- Job: hold a small infrared range sensor upright at the front corner of a floor robot, looking straight ahead through a slit in the cover.
- Datum: top of the steel base plate, and the sensor's mounting face.
- Sensor: 6 g, flange 45 × 13, two M3 screws 37 mm apart on a level line 60 mm above the plate. They are driven from the front, and nobody can reach behind.
- Base plate: two M4 threads 20 mm apart, 13 mm behind the mounting face.
- Loads: only the shaking of a robot on concrete. The beam must stay level.
- Indoors, dry. 1,000 a year.

A 6 g sensor needs position more than strength, so a single bend in 2 mm DC01 sheet is enough. The blank is laser cut, bent to 90° on the brake and zinc plated; no tool has to be bought.

The strip is 47 mm wide, just over the sensor's flange, and that width also keeps the upright from twisting. It stands 68 mm high, 8 mm above the screw line. The 4.2 mm holes there take clinched M3 nuts, because the screws come from the front with no hand behind. Their centres lie 5 mm from the strip's edges, and such a nut asks for 4.8 mm. A strip 46 mm wide would leave 4.5 mm, 0.3 mm too little, so the edge could bulge and the nut hold less well. At one corner the robot's castor plate swings past the strip's inner edge, and the 47 mm leave it 0.4 mm, which the play in both parts' screw holes (0.25 + 0.3 mm) could use up. The base plate's designer is therefore asked to set the M4 threads of both brackets 0.5 mm further out from the robot's middle, which makes that gap 0.9 mm. The foot runs 20 mm back with two 4.5 mm holes, whose play lets the sensor be squared up before tightening. The inside bend radius equals the sheet's thickness.

The part in CadQuery (millimetres):

```python
"""Corner bracket."""

import cadquery as cq

SLIT_Z = 82
CHASSIS_Z = 14
CHASSIS_T = 8
CHASSIS_TOP = CHASSIS_Z + CHASSIS_T
BRACKET_T = 2
SENSOR_HOLES = 37
CORNER_ANGLE = dict(width=47, hole_z=SLIT_Z - CHASSIS_TOP, high=68, foot=20, foot_hole=13, foot_pitch=20)  # the width leaves 5 from each clinch nut's centre to the edge
CLEAR = {3: 3.4, 4: 4.5, 5: 5.5, 6: 6.6, 8: 9}


def angle_feet(size):
    return [(-size["foot_hole"], side * size["foot_pitch"] / 2) for side in (-1, 1)]


CLINCH_HOLE = {3: 4.2, 4: 5.4, 6: 8.7}

size, t = CORNER_ANGLE, BRACKET_T

bracket = (
    cq.Workplane("XZ")
    .moveTo(-size["foot"], 0)
    .lineTo(-2 * t, 0)
    .tangentArcPoint((2 * t, 2 * t))
    .lineTo(0, size["high"])
    .lineTo(-t, size["high"])
    .lineTo(-t, 2 * t)
    .tangentArcPoint((-t, -t))
    .lineTo(-size["foot"], t)
    .close()
    .extrude(size["width"] / 2, both=True)
)

foot_holes = cq.Workplane("XY").pushPoints(angle_feet(size)).circle(CLEAR[4] / 2).extrude(t)
sensor_holes = (
    cq.Workplane("YZ", origin=(-t, 0, 0))
    .pushPoints([(side * SENSOR_HOLES / 2, size["hole_z"]) for side in (-1, 1)])
    .circle(CLINCH_HOLE[3] / 2)
    .extrude(t)
)

result = bracket.cut(foot_holes).cut(sensor_holes)
```
